Each end of a wound stator tooth needs a former that keeps the wire off the iron and holds the coil's ends. Heights are from the end of the iron, radii from the motor's axis.

- The tooth is 8 mm wide, its neck from radius 27.5 to 38.5. Inward of the neck it widens at 45° into a shoe, 11.8 wide at radius 25.6. Its last 3.5 mm of sheets are set back by 0.85 on the slot sides. Peg holes of 1.6 mm lie at radii 27.2 and 38.6.
- The coil, 0.8 mm wire, lies between radii 28 and 38 and builds up to 5.2 mm thick at the outside.
- At one end, two 1 mm pins, 7.2 long and knurled at the foot, stand at radius 39.6, 2.3 either side of centre, for the wire's ends, wrapped and dip-soldered.
- A circuit board, 1.6 thick, rests there at 7.4, pins through it.
- Neighbouring teeth stand at 30°.
- A retaining ring, 2 thick and of inner radius 41.1, lies on the iron round the caps.
- 480 V supply, 3 mm of creepage from wire to iron; resin cure at 150 °C.
- 288,000 a year.

Solder and a 150 °C cure rule out common plastics, and 288,000 a year call for a mould, so this is PPS-GF40.

The wire turns over a saddle 1.5 mm thick, rounded to 1.2 so that it isn't kinked. An inner and an outer cheek keep the turns from sliding off. The outer one is 7.4 high, which clears the coil's top at 6.7 and carries the board.

A skirt 0.8 thick reaches 3 mm down each side of the tooth, into the space that the set-back sheets leave. It lies flush with the rest of the iron, so the slot's insulation can lap it, and current would have to creep the whole 3 mm down it. At the shoe the way leads under the inner cheek. If that were 1.4 thick like the outer one, it would start at radius 26.5 and leave the iron's end bare in front of it, so current need only creep 1.4 under the cheek and 0.85 over the skirt's edge, about 2.3 mm. That misses the 3 mm by 0.7. So this cheek starts at radius 25.6, which makes it 2.3 thick. At the shoe's tip the skirt is cut off at 45°, 1.2 across to the iron, so the way is 2.3 + 1.2 = 3.5 mm.

The pins press 3 mm deep into a thicker block in the outer cheek. They then end 0.8 above the board, enough to solder. Slots in the cheek give the wrapped wire room. Two tapered pegs locate the cap on the tooth.

The outer cheek's back corners are rounded by 1 mm. Sharp ones would reach radius 41.16 and foul the retaining ring by 0.06. The rounding brings them in to 40.95, which clears the ring by 0.15.

CAD program (CadQuery, mm):

```python
"""End cap. Sits on the end of a tooth: a saddle for the wire between two cheeks, a skirt down each side of the tooth, and seats for two pins."""

import math
import cadquery as cq

TOOTH_W, TOOTH_NECK, YOKE_AT, SHOE, SLOT_R = 8, 27.5, 38.5, (25.6, 5.9), 0.5
CAP_PEGS, CAP_PEG_HOLE, PEG_PLAY = (27.2, 38.6), 1.6, 0.1
SKIRT_T = 0.8
SKIRT_L = 3
SADDLE_T, SADDLE_R, CHEEK_T = 1.5, 1.2, 1.4
INNER_CHEEK, OUTER_CHEEK = (25.6, 12.8, 5.5), (YOKE_AT, 20.2, 7.4)  # from radius, width, height
INNER_CHEEK_T, CHEEK_R = 2.3, 1  # the inner cheek covers the shoe out to its tip; the outer one's back corners clear the retaining ring
COIL_PIN_AT, PIN_BLOCK, WRAP_SLOT = (39.6, 2.3), (2.2, 7.6, 5.6), 3  # two pins stand in a block of the outer cheek (thickness, width, height)
COIL_PIN_DEEP = 3
COIL_PIN_SEAT = 0.99


def slope(angle):
    return math.tan(math.radians(angle))


def prism(corners, height):
    """A prism on the corners, each rounded by its radius."""
    body = cq.Workplane("XY").polyline([c[:2] for c in corners]).close().extrude(height)
    for x, y, radius in (c for c in corners if len(c) > 2):
        body = body.edges(cq.selectors.NearestToPointSelector((x, y, height / 2))).fillet(radius)
    return body


SHOE_ANGLE = math.degrees(math.atan2(SHOE[1] - TOOTH_W / 2, TOOTH_NECK - SHOE[0]))


def slot_side(back):
    """The corners of shoe, neck and yoke on a tooth's +Y side, set back into the iron."""
    flank, r = TOOTH_W / 2 - back, SLOT_R + back
    return [(SHOE[0], SHOE[1] - back * math.sqrt(2)), (TOOTH_NECK - back * slope(SHOE_ANGLE / 2), flank, r), (YOKE_AT + back, flank, r)]


COIL_PINS = [(COIL_PIN_AT[0], side * COIL_PIN_AT[1]) for side in (-1, 1)]

reach, (thick, wide, floor) = OUTER_CHEEK[1] / 2, PIN_BLOCK
skirt = prism([*slot_side(0), (YOKE_AT, reach), (YOKE_AT + SKIRT_T, reach), *slot_side(SKIRT_T)[::-1]], -SKIRT_L)

cap = (
    cq.Workplane("YZ", origin=(INNER_CHEEK[0] + CHEEK_T / 2, 0, 0))
    .center(0, SADDLE_T / 2)
    .rect(TOOTH_W, SADDLE_T)
    .extrude(OUTER_CHEEK[0] - INNER_CHEEK[0])
    .edges("|X and >Z")
    .fillet(SADDLE_R)
)
for start, width, height, depth in ((*INNER_CHEEK, INNER_CHEEK_T), (*OUTER_CHEEK, CHEEK_T), (YOKE_AT, wide, floor, thick)):
    foot = cq.Sketch().rect(depth, width)
    if width == OUTER_CHEEK[1]:
        foot = foot.vertices(">X").fillet(CHEEK_R).reset()
    cap = cap.union(cq.Workplane("XY", origin=(start + depth / 2, 0, 0)).placeSketch(foot).extrude(height, taper=1))
cap = cap.union(skirt).union(skirt.mirror("XZ"))

# room for the wire's wrap round each pin
wrap = (
    cq.Workplane("XY", origin=(0, 0, OUTER_CHEEK[2]))
    .pushPoints(COIL_PINS)
    .rect(2 * thick, WRAP_SLOT)
    .extrude(floor - OUTER_CHEEK[2], taper=2)
)
seats = (
    cq.Workplane("XY", origin=(0, 0, floor))
    .pushPoints(COIL_PINS)
    .circle(COIL_PIN_SEAT / 2)
    .extrude(-COIL_PIN_DEEP)
)
cap = cap.cut(wrap).cut(seats)

peg_r = (CAP_PEG_HOLE - PEG_PLAY) / 2
for x in CAP_PEGS:
    peg = cq.Solid.makeCone(peg_r - 0.08, peg_r, 2, pnt=cq.Vector(x, 0, -2), dir=cq.Vector(0, 0, 1))
    cap = cap.union(cq.Workplane(obj=peg))

result = cap
```
